We need the panel through which a toy robot's controller sees and hears. It fills a notch at the top of the front face, 34.2 mm wide, 12.1 high and 6.1 deep.

Datum: middle of the notch's lower edge, on the front face.
- Infrared emitters and receivers, 3 mm with a 3.8 mm flange, point forward at 0 and ±12.6 across, at heights 3.2 and 9.0. Their tips end 0.7 behind the face, their flanges start 5.9 behind it.
- A microphone sits behind −6.3 across, height 3.2.
- The circuit board's front is 9.4 behind the face; its top edge is at height 10.4.
- Beside the notch, the front cover's inner face is 4.0 behind the face.
- The notch is open at the top. Beside it, the underside of the case's roof is at height 10.8.

Emitters and receivers sit in separate rows and should not see each other directly. The panel must stay put without tools or glue when children poke it. Indoor use, 20,000 a year.

Emitters and receivers that reach almost to the face need a thick panel round them, not a thin lens. A 6 mm block of dark ABS with open holes puts a wall between each emitter and its receiver, and lets sound through to the microphone. The ABS must be coloured with carbon black, because many dark dyes let infrared through.

The holes are 4.2 mm at the face and taper to just under 4.1 mm at the back, which still passes the 3.8 mm flange. They run in two rows of five at 6.3 mm pitch, half the emitters' spacing, so the microphone gets a hole too. That leaves 1.6 mm of wall between rows.

A foot at each end reaches from the board to the cover's inner face. It is 5.3 mm deep in a gap of 5.4 mm, so closing the cover traps the panel with 0.1 mm of play front to back. The feet end at height 10.3, 0.5 mm under the case's roof, which keeps the panel from lifting out. That is too much lift: a flange has only 0.14 mm of room round it in its hole, so a panel prised up pushes on the diodes and their leads before its feet meet the roof. The feet must end at height 10.7, which leaves 0.1 mm of lift, and the holes must grow to 4.4 mm at the face, which gives the flanges 0.24 mm and still leaves 1.4 mm of wall between rows. Every face draws front to back, so a straight-pull injection mould makes it.

The part in build123d (millimetres):

```python
"""Sensor window, drawn where it sits in the controller: x across, y up, z toward the front.

The brief's datum is at (0, 89.9, 18).
"""

from math import radians, tan
from build123d import *

PITCH = 12
LAYER = 6
RECESS_H = 2
DRAFT = 0.6
TOP_ROW = 8 * PITCH
RIGHT, LEFT = -1, 1
SIDES = {RIGHT: "right", LEFT: "left"}
CASE_D = 36
CASE_TOP = TOP_ROW + LAYER
FRONT = CASE_D / 2
WINDOW_W, WINDOW_H, WINDOW_T = 34, 12, 6
EYE_D, EYE_PITCH, EYE_ROWS = 4.2, 6.3, (98.9, 93.1)
FIT = 0.1  # a side, between mouldings
THIN_WALL = 1.5
HOLED_WALL = LAYER - RECESS_H  # thickness of the front cover beside the notch
BOARD_X = 7
BOARD_T = 1.6
BOARD_Z = (32, 100.3)


def post(d, z0, z1, draft=DRAFT, end_r=0):
    """A round boss or core, d across at z0 and drafted toward z1, where its edge may be rounded."""
    end = d / 2 - abs(z1 - z0) * tan(radians(draft))
    with BuildPart() as part:
        with BuildSketch(Plane.XZ) as section:
            Polygon((0, z0), (d / 2, z0), (end, z1), (0, z1), align=None)
            if end_r:
                fillet(section.vertices().sort_by_distance((end, z1))[0], end_r)
        revolve(axis=Axis.Z)
    return part.part


def pad(w, y0, y1, z0, z1, r=0, draft=DRAFT, end_r=0):
    """A rib, pad or pocket, w wide from y0 to y1 at z0 and drafted toward z1, where its edges may be rounded."""
    with BuildPart() as part:
        with BuildSketch(), Locations((0, (y0 + y1) / 2)):
            RectangleRounded(w, y1 - y0, r) if r else Rectangle(w, y1 - y0)
        extrude(amount=abs(z1 - z0), taper=draft)
        if end_r:
            fillet(part.edges().group_by(Axis.Z)[-1], end_r)
        if z1 < z0:
            mirror(about=Plane.XY, mode=Mode.REPLACE)
    return part.part.moved(Pos(0, 0, z0))


bottom, back = CASE_TOP - WINDOW_H, FRONT - WINDOW_T
with BuildPart() as part:
    add(pad(WINDOW_W, bottom, CASE_TOP, back, FRONT))
    with Locations(*[(s * (WINDOW_W / 2 + 0.4), 0) for s in SIDES]):  # feet between board and cover
        add(pad(2 * THIN_WALL, bottom + 1, BOARD_Z[1] - FIT, back, BOARD_X + BOARD_T))
        add(pad(2 * THIN_WALL, bottom + 1, BOARD_Z[1] - FIT, back, FRONT - HOLED_WALL - FIT))
    with Locations(*[(k * EYE_PITCH, z) for z in EYE_ROWS for k in range(-2, 3)]):
        add(post(EYE_D, FRONT, back), mode=Mode.SUBTRACT)

result = part.part
```
